When a shock absorber is pushed nearly shut, this stop has to catch it before the spring's coils touch. It sits round a 10 mm chromed rod, on a steel washer with a 12 mm hole; the washer's top is the datum. A rolled steel rim with a 25 mm opening stands 1.2 mm high round its foot, and the coils leave a 38 mm space. A hexagon nut, 14 mm across flats, travels with the rod. It starts 60 mm above the datum and should meet the stop after 40 mm. In the next 7 mm the stop must build up at least 3,500 N. It must not rattle along the rod. Mud and water reach it. 100,000 a year are needed.

The nut's path gives the height: 60 − 40 = 20 mm. The stop is polyurethane of 50 Shore D, injection moulded. It must be a polyether grade, because water and mud slowly break down the polyester ones. It should take over 4 kN in the 7 mm, an estimate that a press test has to confirm.

The rim limits the diameter. Shortened by 7 mm, a 20 mm stop keeps its volume and swells to about 24 mm, inside the 25 mm opening. One of 22 mm would swell to about 26 mm and jam against the rim.

The bore narrows to 9.8 mm at one place, 3 mm below the top, and grips the rod lightly there. It opens to 10.4 mm at both ends, so the stop slides on easily. The top 3 mm tapers to a flat end of about 14 mm, the width of the nut. The mould parts where this nose begins, and the side below has 0.2 mm of draft. The outer corners at foot and top are rounded by 1 mm.

The model, in CadQuery:

```python
"""Bump stop. The waist of its bore grips the rod lightly; the nose takes the jam nut."""

import cadquery as cq

STOP_D, STOP_L, STOP_R = 20, 20, 1
STOP_BORE, STOP_MOUTH, STOP_DRAFT, STOP_NOSE_D, STOP_NOSE_H = 9.8, 10.4, 0.2, 15, 3

widest = STOP_L - STOP_NOSE_H
stop = (
    cq.Workplane("XZ")
    .polyline([
        (STOP_MOUTH / 2, 0),
        (STOP_D / 2 - STOP_DRAFT, 0),
        (STOP_D / 2, widest),
        (STOP_NOSE_D / 2, STOP_L),
        (STOP_MOUTH / 2, STOP_L),
        (STOP_BORE / 2, widest),
    ])
    .close()
    .revolve(360, (0, 0, 0), (0, 1, 0))
)

# the outer rims of the two end faces
rims = cq.selectors.RadiusNthSelector(2) + cq.selectors.RadiusNthSelector(3)
stop = stop.edges(rims).fillet(STOP_R)

result = stop
```
